Please design the beam for the outer part of a drone's wing. It carries lift and two propeller units to the stronger inner beam.

Stations run along the span from the aircraft's centreline. The inner beam is a box with a 44 x 84 mm bore that ends at 1,320, and yours enters it as far as 1,020. Bolts cross both at 1,060 and 1,280, in 13.9 mm bushes; packers fill the spare height. Aluminium mounting tubes of 50 mm diameter butt on the front face at 2,113 and 2,954, and ribs at 2,330 and 2,762 have to be fixed rigidly. Strips 6 mm thick, 40 mm wide as far as 1,400 and narrowing to 2,300, are bonded above and below.

At 1,320 the load is 2.9 kN m upward and 0.36 kN m fore and aft. The skin leaves 61 mm of height near the tip. 48 a year.

The tip allows 61 mm of height and the bonded strips are 40 mm wide, so I take a stock box tube of 40 x 55 x 2.5 mm. One section over the whole length needs only sawing and drilling. The taper in strength comes from the strips.

At station 1,320 the bare tube would see 2,900,000 x 27.5 / 190,000 = 420 MPa and fail. With the strips it sees 124 MPa from lift and about 41 from thrust, 165 in all, which 6061-T6 carries.

The same alloy lets the mounting tubes and the two outer ribs be welded on. Out there the combined stress is only about 70 MPa, so softened metal still holds.

The tube is 1,959 mm long and ends at 2,979. That is 25 mm past the last propeller's centre, so the 50 mm mounting tube has spar behind its full width. The only holes are two of 14 mm at mid-height, for the splice bushes.

The model, in FreeCAD:

```python
"""Outer spar."""

import FreeCAD as App
import Part
from FreeCAD import Vector

AFT = Vector(0, 1, 0)
OUTER_SPAR = (40, 55, 2.5, 1020, 2979)
SPLICE_BOLTS = (1060, 1280)
SPLICE_BUSH_HOLE = 14


def tube(width, height, wall, start, end, holes=()):
    """Box tube along x."""
    length = end - start
    outer = Part.makeBox(length, width, height, Vector(start, -width / 2, -height / 2))
    inner = Part.makeBox(
        length + 2,
        width - 2 * wall,
        height - 2 * wall,
        Vector(start - 1, -width / 2 + wall, -height / 2 + wall),
    )
    part = outer.cut(inner)
    for hole in holes:
        part = part.cut(hole)
    return part


OUTER_SPAR_HOLES = [
    Part.makeCylinder(SPLICE_BUSH_HOLE / 2, OUTER_SPAR[0] + 4, Vector(s, -OUTER_SPAR[0] / 2 - 2, 0), AFT)
    for s in SPLICE_BOLTS
]

result = tube(*OUTER_SPAR, OUTER_SPAR_HOLES)
Part.show(result)
```
